- A sliding ring that opens and shuts one air passage in a spool valve. Four per valve, 12,000 a year.
- It sits in a spool groove 1.5 mm wide with a 9 mm root, cut in a 15.8 mm collar, and has to be stretched over that collar at fitting.
- It seals against a 16 mm bore. At one end of each stroke it stands free in a wider space, with up to 10 bar behind and under it, and then runs back up a 25° ramp that is 18.1 mm across at its mouth.
- It must stay in its groove, must not stick after days at rest, and should drag little.
- Air with some dust, greased once, -10 to 60 °C.

The danger is the moment off the land, when air tries to lift the ring out. Most of the section is therefore a base 1.3 mm wide and 2.6 mm high, a stiff hoop deep in the groove with 0.2 mm of side play. From it a rim tapers from 1 mm to a rounded lip 0.4 mm wide, which drags and sticks little and wipes dust aside.

The free bore is 8.8 mm, so the ring grips its 9 mm root, and the 16.15 mm lip then grows to about 16.3 mm, 0.3 mm over the bore. With 10 bar under it and none outside, a thick ring of this rubber (modulus about 9 MPa) grows by 2 × 1 × 4.4² × 8.075 / (9 × (8.075² - 4.4²)) = 0.76 mm in radius, so I estimate 17.7 mm at the lip. That is only 0.2 mm a side inside the ramp's mouth. The bore is then about 11 mm, still deep in the groove. The sum leaves out friction on the groove wall, which holds the ring back, and the softening of rubber at such a stretch, which lets it grow further. Cycle the first moulded seals at 10 bar and 60 °C, and look for nicked lips, before the series is ordered.

It is compression moulded in NBR of 80 Shore A. The mould parts at two corners of the base, so the lip has no flash. Fitting stretches it by 80%; the compound must take 200%.

CAD program (build123d, mm):

```python
"""T-seal."""

from build123d import *

BORE = 16  # H7 over the anodising
SEAL_GROOVE_D, SEAL_GROOVE_W = 9, 1.5  # deep and narrow: its walls back the seal and keep it in
SEAL_BORE, SEAL_D = SEAL_GROOVE_D - 0.2, BORE + 0.15  # free sizes; on the spool the lip is 0.3 over the bore
BASE_D, BASE_W = 14, SEAL_GROOVE_W - 0.2  # a stiff hoop, which holds the seal down off its land
RIM_W, LIP_W, LIP_R = 1, 0.4, 0.2

with BuildPart() as seal:
    with BuildSketch(Plane.XZ) as section:
        Polygon((SEAL_BORE / 2, 0), (SEAL_D / 2, 0), (SEAL_D / 2, LIP_W / 2), (BASE_D / 2, RIM_W / 2),
                (BASE_D / 2, BASE_W / 2), (SEAL_BORE / 2, BASE_W / 2), align=None)
        mirror(about=Plane.XZ)
        fillet(section.vertices().group_by(Axis.X)[-1], LIP_R)
    revolve(axis=Axis.Z)

result = seal.part
```
